- Two of these, 5.2 mm apart, form the moving handle of crimping pliers. They straddle the jaw and a link.
- Datum: inner corner of the grip's mouth; x along the grip, y toward the palm.
- Jaw pin: 6 mm at (-34.6, 25.3). Link pin: 6 mm at (-26.1, 9.6). Each carries up to 4.6 kN, shared by the pair.
- A ratchet pawl turns on a 5.5 mm post at (-2.6, 9.8), with up to 0.85 kN. Its spring needs a 3 mm anchor pin at (30.4, 10.1).
- Grip: its room runs from y = 2 + 0.009x out to y = 22.5 at x = 10, 13.2 at x = 60 and 12.2 at x = 84, and ends at x = 105. A window from x = 26 to 35.5 is there to catch on. The inner wall is slit lengthwise as far as x = 71. Beside the slit it is thinned by 1.1 mm up to x = 10; from there the thinned strips narrow to nothing at the window, so that a catch spreads the slit as it passes and snaps behind the full wall.
- The fixed handle's plates share the layer; stay above y = -1.
- Hand: 300 N at x = 54.
- 100,000 a year.

The hand's 300 N bends the pair only lightly; the pins set the sheet. At 2.5 mm each, two plates carry 4.6 kN on a 6 mm pin with 4600 / (2 × 2.5 × 6) = 153 MPa of bearing pressure. At least 4.8 mm of metal stands round both bores.

C45 strip is pierced and blanked, hardened to about 45 HRC, and the pivot bores are ground to keep play out of the linkage.

The plates are riveted over two spacers: the pawl's post, and one inside the grip at x = 54. Their 3 mm holes are countersunk to 4.4 mm on both faces. The inner countersink stays empty, but it lets one piece serve on either side.

The tail follows the grip's room and ends at x = 84. Two barbs stand in the window. Their ramps face the tail, so the grip slides on, and the steep face at x = 26 stops it from coming off.

The part in CadQuery (millimetres):

```python
"""Handle plate, drawn about the pivot between the pliers' jaw and frame.

The grip's datum is at (69.9, 14.1) here, and its axes are turned by 13 degrees.
"""

from math import cos, radians, sin
import cadquery as cq


def polar(centre, radius, angle):
    return centre[0] + radius * cos(radians(angle)), centre[1] + radius * sin(radians(angle))


def turned(corner, angle, origin=(0, 0)):
    """A point or rounded corner, given on axes that stand at origin and are turned by angle."""
    return *polar(polar(origin, corner[0], angle), corner[1], angle + 90), *corner[2:]


T = 2.5
B = (30.5, 31)  # jaw to handle
C = (42.3, 17.6)  # handle to link: the knee
TOGGLE_D = 6
OVERTRAVEL = 8.5  # the moving handle stands so many degrees short of home, as rigid dies touch before the tool is stretched
MOVING_GRIP, MOVING_ANGLE = turned((36.5, -22.5), OVERTRAVEL, B), 4.5 + OVERTRAVEL
WINDOW_X = 26
WINDOW_END = 35.5
CORE_DRAFT = 0.009
TANG_SHOULDER, TANG_WAIST, TANG_END = (10, 22.5), (60, 13.2), (84, 12.2)  # the plates' outer edge in the grip
TANG_RIVET = (54, 8.5)
BARB_Y = 0.9


def tang_inner(x):
    return 2 + CORE_DRAFT * x


def on_moving(corner):
    return turned(corner, MOVING_ANGLE, MOVING_GRIP)


ANCHOR_D = 3
RIVET_HEAD = 4.4
RIVET_D = 3
TANG = [(*TANG_SHOULDER, 30), (*TANG_WAIST, 10), (*TANG_END, 2), (TANG_END[0], tang_inner(TANG_END[0]), 2),
        (WINDOW_END, tang_inner(WINDOW_END), 1.3), (WINDOW_END - 1.7, BARB_Y, 1.5), (WINDOW_X + 4.5, 2.8, 4),
        (WINDOW_X, BARB_Y - 0.1, 0.5), (WINDOW_X, 3.2, 0.6), (WINDOW_X - 6, tang_inner(WINDOW_X - 6), 4)]
HANDLE = [(20, 30.5, 8), on_moving((-31, tang_inner(-31), 4)), *map(on_moving, TANG[::-1]), on_moving((-12, 24.6, 10)), (27, 40.7, 8)]
PAWL_R = 23.5
PAWL_ANGLE = 5 + OVERTRAVEL
PAWL = polar(C, PAWL_R, PAWL_ANGLE)
HANDLE_RIVETS = [PAWL, on_moving(TANG_RIVET)]
HANDLE_ANCHOR = polar(PAWL, 33, PAWL_ANGLE)


def outline(corners):
    points = [corner[:2] for corner in corners]
    sketch = cq.Sketch().polygon([*points, points[0]])
    for x, y, radius in corners:
        sketch = sketch.reset().vertices(cq.selectors.NearestToPointSelector((x, y, 0))).fillet(radius)
    return sketch.reset()


part = (
    cq.Workplane("XY")
    .placeSketch(outline(HANDLE))
    .extrude(T)
    .pushPoints([B, C])
    .circle(TOGGLE_D / 2)
    .cutThruAll()
    .pushPoints([HANDLE_ANCHOR])
    .circle(ANCHOR_D / 2)
    .cutThruAll()
)

# rivet hole, countersunk at 90 degrees on both faces
sink = (RIVET_HEAD - RIVET_D) / 2
rivet_hole = (
    cq.Workplane("XZ")
    .polyline([(0, 0), (RIVET_HEAD / 2, 0), (RIVET_D / 2, sink),
               (RIVET_D / 2, T - sink), (RIVET_HEAD / 2, T), (0, T)])
    .close()
    .revolve(360, (0, 0, 0), (0, 1, 0))
)
for x, y in HANDLE_RIVETS:
    part = part.cut(rivet_hole.translate((x, y, 0)))

result = part
```
